This is the right side wall of the rear chassis of an orchard robot. It joins the floor to the posts and carries the overhang of a fruit bin. Five a year.

Datum: front lower corner of the outer face; y rearward, z up.
- Butts against the front side wall at y = 0, which is 275 high.
- Floor sheet: along the inner face, z 0 to 5, to y = 1,730.
- Cross tubes, 50 square, end on the inner face at y = 45, 1,280 and 1,655, z 5 to 55. All are welded.
- Posts on the inner face rise past the top: half of a 40 square post at y 0 to 20, and a 50 square post at y 1,680 to 1,730.
- A 22 mm emergency stop button faces up at y = 150, 35 in from the outer face.
- Worst load: 2.25 kN m of bending at y = 1,420, with the tail pressed down.
- Outdoors, wet; mass matters.

The wall has to be deep, light and weldable, so I cut it from 6 mm 5052 by laser and fold the top edge inward by 50. The fold stiffens the upper chord and gives the stop button a level seat. Its inside radius is 9, gentle enough for this sheet.

Eight windows with 10 mm corners turn the web into a truss, with diagonal struts about 30 wide. An upright 40 wide stays near the middle cross tube. The window ahead of it and the last window start higher, at z = 68, to leave metal for the middle tube and the rear one. If the window ahead of the upright started at z = 43 like the others, the middle tube's upper front corner would hang over it, by 15 along and 12 down, so the weld couldn't close there and rain would get into the tube. The lower chord is 43 by 6. With 230 between chord centres, 2.25 kN m puts 9.8 kN in it, or 38 MPa, which suits sheet softened by welding.

The top edge is notched at both ends, 21 and 51 long, so that the posts pass with 1 mm to spare.

The part in build123d (millimetres):

```python
"""Rear truss right. The brief's datum lies at x = 0, y = 780, z = 435 here, and the inner side is toward -x."""

from math import acos, sin, tan
from build123d import *

Z = Vector(0, 0, 1)
BOTH = (-1, 1)
HANGING = (Align.CENTER, Align.CENTER, Align.MAX)
CLEAR = {3: 3.4, 4: 4.5, 5: 5.5, 6: 6.6, 8: 9, 10: 11, 12: 13}
HALF, TRUSS_T, TRUSS_R, TRUSS_FLANGE = 375, 6, 9, 50
SPLICE_Y = 780
TOWER_Y = 2460
TRUSS_TOP = 710
REAR_BOTTOM = 435
TUBE = 50
SMALL_TUBE = 40
TAIL_Y = TOWER_Y + TUBE
WEB_TOP, WEB_BOTTOM, WEB_PITCH, WEB_BASE = 638, 478, 440, 350
REAR_WINDOWS = [
    *[[(y - WEB_BASE / 2, WEB_TOP), (y + WEB_BASE / 2, WEB_TOP), (y, WEB_BOTTOM)] for y in (1140, 1140 + WEB_PITCH)],
    *[[(y - WEB_BASE / 2, WEB_BOTTOM), (y + WEB_BASE / 2, WEB_BOTTOM), (y, WEB_TOP)] for y in (1360, 1360 + WEB_PITCH)],
    [(860, WEB_BOTTOM), (1095, WEB_BOTTOM), (920, WEB_TOP), (860, WEB_TOP)],
    [(1845, WEB_TOP), (2050, WEB_TOP), (2050, WEB_BOTTOM + 25), (1993, WEB_BOTTOM + 25)],  # leaves metal for the middle cross tube
    [(2090, WEB_TOP), (2400, WEB_TOP), (2190, WEB_BOTTOM), (2090, WEB_BOTTOM)],
    [(2450, WEB_TOP), (2450, WEB_BOTTOM + 25), (2275, WEB_BOTTOM + 25)],
]
BUTTON_X, BUTTON_Y, BUTTON_HOLE = 340, 930, 22.5


def rounded(points, r=0):
    """A polygon whose corners have the radius r, or the radius that a point gives as its third number."""
    edges, ends = [], []
    for k, point in enumerate(points):
        here, radius = Vector(*point[:2]), point[2] if len(point) > 2 else r
        back, on = [(Vector(*points[(k + i) % len(points)][:2]) - here).normalized() for i in BOTH]
        half = acos(max(-1, back.dot(on))) / 2
        ends.append((here + back * (radius / tan(half)), here + on * (radius / tan(half))))
        if radius:
            edges.append(Edge.make_three_point_arc(ends[k][0], here + (back + on).normalized() * (radius / sin(half) - radius), ends[k][1]))
    edges += [Edge.make_line(a[1], b[0]) for a, b in zip(ends, ends[1:] + ends[:1]) if (a[1] - b[0]).length > 1e-6]
    face = Face(Wire(edges))
    return face if face.normal_at().Z > 0 else -face


def folded(points, t, r):
    """The section of a sheet that is folded to the left at each of these outside corners."""
    line = [Vector(*p) for p in points]
    left = [Z.cross(b - a).normalized() for a, b in zip(line, line[1:])]
    inner = [p + (a + b) * (t / (1 + a.dot(b))) for p, a, b in zip(line, left[:1] + left, left + left[-1:])]
    bent = [0 < k < len(line) - 1 for k in range(len(line))]
    return rounded([(p.X, p.Y, (r + t) * b) for p, b in zip(line, bent)] + [(p.X, p.Y, r * b) for p, b in zip(inner, bent)][::-1])


def section_of(profile):
    """A turned piece's half section (radius, z), ready to revolve about z."""
    return Plane.XZ * rounded(profile)


def drill(plane, points, d, depth=None, point=False):
    """Holes into a face: through all, flat-bottomed, or ending in the drill's point."""
    with Locations(plane), Locations(*points):
        if depth is None:
            Hole(d / 2, 9000)
        elif point:
            add(Solid.revolve(section_of([(0, 0), (d / 2, 0), (d / 2, -depth), (0, -depth - 0.3 * d)]), 360, Axis.Z), mode=Mode.SUBTRACT)
        else:
            Cylinder(d / 2, depth, align=HANGING, mode=Mode.SUBTRACT)


def pierce(points, d):
    """Round holes in a sketch."""
    with Locations(*points):
        Circle(d / 2, mode=Mode.SUBTRACT)


def block(xs, ys, zs, r=0, along=Axis.Z, mode=Mode.ADD):
    """A box between limits, with the edges along one axis rounded."""
    box = Solid.make_box(xs[1] - xs[0], ys[1] - ys[0], zs[1] - zs[0], Plane((xs[0], ys[0], zs[0])))
    add(box.fillet(r, box.edges().filter_by(along)) if r else box, mode=mode)


def truss(y0, y1, bottom, windows, bolts, notches):
    """A left side truss: a pierced web with its top edge folded inward, and notched where a post passes."""
    with BuildPart() as part:
        with BuildSketch(Plane.XZ.offset(-y1)):
            add(folded([(TRUSS_FLANGE, TRUSS_TOP), (0, TRUSS_TOP), (0, REAR_BOTTOM)], TRUSS_T, TRUSS_R))
        extrude(amount=y1 - y0)
        with BuildSketch(Plane.YZ):
            add(rounded([*bottom, (y1, TRUSS_TOP), (y0, TRUSS_TOP)]))
            add([rounded(window, 10) for window in windows], mode=Mode.SUBTRACT)
            if bolts:
                pierce(bolts, CLEAR[8])
        extrude(amount=TRUSS_FLANGE, mode=Mode.INTERSECT)
        for ys in notches:
            block((0, TRUSS_FLANGE), ys, (TRUSS_TOP - 20, TRUSS_TOP), mode=Mode.SUBTRACT)
    return part.part


def make_rear_truss_left():
    notches = [(SPLICE_Y, SPLICE_Y + SMALL_TUBE / 2 + 1), (TOWER_Y - 1, TAIL_Y)]
    with BuildPart() as part:
        add(truss(SPLICE_Y, TAIL_Y, [(SPLICE_Y, REAR_BOTTOM), (TAIL_Y, REAR_BOTTOM)], REAR_WINDOWS, [], notches))
        drill(Plane.XY, [(HALF - BUTTON_X, BUTTON_Y)], BUTTON_HOLE)
    return part.part


piece = make_rear_truss_left()
about = Plane.YZ

with BuildPart() as other:
    mirror(piece, about)

result = other.part
```
